- Screws down on a valve's bonnet to squeeze the stem packing, and is tightened in service when the stem weeps.
- Datum: the bonnet's top face, up positive.
- Bonnet: male thread 1 7/8-8 UN (47.6 mm), from −46 mm to the datum, with a 2.5 mm chamfer at the top.
- Gland under the nut: rim 41 mm across, top at +11 mm when new; it moves down 8 mm over the packing's life.
- Stem through the middle: 22.2 mm, turning and sliding.
- Handwheel hub above: underside at +44.5 mm with the valve shut. The nut must unscrew fully below it.
- Load: at least 2.3 kN from the packing at the 41 bar test.
- Hot, damp place; ordinary spanner.
- Quantity: 3,000 a year.

A cap with spanner flats comes straight from hexagon bar, so I turn it from 55 mm brass C360.

It is 35 mm high. The roof's underside rests on the gland at +11 mm and the roof is 6 mm thick, so the top is at +17 mm and the foot at −18 mm. Unscrewing lifts it 18 mm to +35 mm, which leaves 9.5 mm below the hub even with the valve shut.

The thread is 22 mm long, and about 13 mm of it holds full thread with new packing. The overlap grows as the nut follows the packing down. Behind the thread a relief of 48.1 mm diameter gives the tool its run-out and leaves 3.4 mm of wall at the flats.

The 23 mm hole clears the stem by 0.4 mm all round, since the gland does the guiding. A chamfered mouth helps the coarse thread start.

The part in CadQuery (millimetres):

```python
"""Packing nut. Heights run up from its foot, which is 18 mm below the bonnet's top face with new packing.

CAP_Z, CAP_THREAD_Z and CAP_GROOVE_Z count instead from a point on the stem's axis 233 mm below that face.
"""

import math
import cadquery as cq

INCH = 25.4
RELIEF = 0.5
CAP_D, CAP_BORE, CAP_PITCH = 1.875 * INCH, 44.2, INCH / 8  # 1 7/8-8 UN
CAP_FEMALE = (CAP_BORE, 47.8, 0.4, 60, CAP_PITCH)
CAP_THREAD_Z = 187
CAP_AF, CAP_Z, CAP_HIGH, CAP_CHAMFER, CAP_TURN = 55, 215, 35, 2.5, 17
CAP_DEPTH, CAP_THREAD, CAP_HOLE = 29, 22, 23
WHEEL_TURN = -5
CAP_GROOVE_Z = CAP_THREAD_Z + CAP_PITCH / 2
CAP_NUT_Z = CAP_GROOVE_Z + CAP_PITCH * (180 + CAP_TURN - WHEEL_TURN) / 360 - CAP_Z


def corners(across_flats, sides=6):
    return across_flats / math.cos(math.pi / sides)


def turned(*points):
    """A round piece, from the (diameter, height) corners of its section."""
    half = [(0, points[0][1]), *[(d / 2, z) for d, z in points], (0, points[-1][1])]
    return cq.Workplane("XZ").polyline(half).close().revolve(360, (0, 0), (0, 1))


def chamfered(across_flats, high, chamfer_high):
    """The turned outline that takes the corners off both ends of a hexagon."""
    face, over = across_flats - 1, corners(across_flats) + 0.2
    return [(face, 0), (over, chamfer_high), (over, high - chamfer_high), (face, high)]


def hexagon(across_flats, high, chamfer_high):
    return (
        cq.Workplane("XY")
        .polygon(6, corners(across_flats))
        .extrude(high)
        .intersect(turned(*chamfered(across_flats, high, chamfer_high)))
    )


def cut_helix(body, groove, z, low, high):
    """Cuts the whole turns of a groove that reach between two heights; one of them starts on +x at z."""
    mouth_d, root_d, tip, angle, pitch = groove
    deep = (mouth_d - root_d) / 2 + math.copysign(0.05, mouth_d - root_d)
    half = tip / 2 + abs(deep) * math.tan(math.radians(angle / 2))
    root = root_d / 2
    turn = (
        cq.Workplane("XZ")
        .polyline([(root, -tip / 2), (root + deep, -half), (root + deep, half), (root, tip / 2)])
        .close()
        .sweep(cq.Workplane(obj=cq.Wire.makeHelix(pitch, pitch, root)), isFrenet=True)
    )
    for k in range(math.floor((low - z) / pitch), math.ceil((high - z) / pitch)):
        body = body.cut(turn.translate((0, 0, z + k * pitch)))
    return body


CAP_MOUTH = [(CAP_D + 1, 0), (CAP_BORE, (CAP_D + 1 - CAP_BORE) / 2)]

nut = (
    hexagon(CAP_AF, CAP_HIGH, CAP_CHAMFER)
    .cut(turned(*CAP_MOUTH, (CAP_BORE, CAP_THREAD), (CAP_D + RELIEF, CAP_THREAD), (CAP_D + RELIEF, CAP_DEPTH)))
    .faces(">Z")
    .workplane()
    .hole(CAP_HOLE)
)
nut = cut_helix(nut, CAP_FEMALE, CAP_NUT_Z, -CAP_PITCH / 2, CAP_THREAD + CAP_PITCH / 2)

result = nut
```
